Wheel cables of a barn robot come down behind a flat mounting plate and enter the body through its lid. They and their connectors need a housing around them.

Measured from the plate's front face:
- The plate is 159 mm wide and 8 mm thick. The housing must hide its side edges and slip over it.
- Connectors reach 41 mm back. A cable grommet in the lid reaches 50.5 mm, and its cables need about 10 mm more to bend.
- The lid ends at 103 mm.
- A separate roof plate, 3 mm thick, closes the top. Its underside is 187 mm above the lid.
- Two 8 mm square bars, welded in behind the plate at its edges, take the fixing screws.

It carries no load but knocks. Dust, water jets and ammonia reach it. 150 a year.

The housing needs three sides, since the plate closes the fourth and the roof is separate. That makes a plain channel, with two bends in one laser-cut blank of 2 mm 5052. This sheet bends and welds well, and the powder coat keeps the ammonia off.

Outside it is 164 mm wide, so the inside is 160 mm and the 159 mm plate has 0.5 mm a side for bending error. It is 63 mm deep from the plate's front face. The inner wall then lies at 61 mm, 10.5 mm behind the grommet, which is the room the cables ask for.

It is 186.5 mm high and stands 0.5 mm clear of the lid, so it can't rock on it. The bends have a 4 mm outside radius. There are no holes: the screws come through the plate into the welded bars, so the visible faces stay closed to water.

The model, in FreeCAD:

```python
"""Upright cover. The plate's front face is at x = 29 and its middle at y = 0; z = 0 is the cover's lower edge, 0.5 above the lid."""

import FreeCAD as App
import Part
from FreeCAD import Vector

SHEET, PLATE = 2, 3
SHEET_PLAY = 0.5
BOX_H = 135
UPRIGHT_X, UPRIGHT_L, UPRIGHT_TOP, UPRIGHT_R = (29, 92), 164, 325, 4
UPRIGHT_FOOT = BOX_H + SHEET_PLAY


def size(span):
    return span[1] - span[0]


def inset(span, by):
    return span[0] + by, span[1] - by


def panel(u, v, height, radius):
    """A block over two spans, its two upright edges at the high x side rounded."""
    block = Part.makeBox(size(u), size(v), height, Vector(u[0], v[0], 0))
    corners = [e for e in block.Edges
               if e.BoundBox.ZLength > 1 and e.CenterOfMass.x > u[1] - 0.01]
    return block.makeFillet(radius, corners)


UPRIGHT_Y = (-UPRIGHT_L / 2, UPRIGHT_L / 2)
height = UPRIGHT_TOP - PLATE - UPRIGHT_FOOT

outer = panel(UPRIGHT_X, UPRIGHT_Y, height, UPRIGHT_R)
# The hollow runs out through the open front
inner = panel((0, UPRIGHT_X[1] - SHEET), inset(UPRIGHT_Y, SHEET), height, UPRIGHT_R - SHEET)
cover = outer.cut(inner)

result = cover
Part.show(result)
```
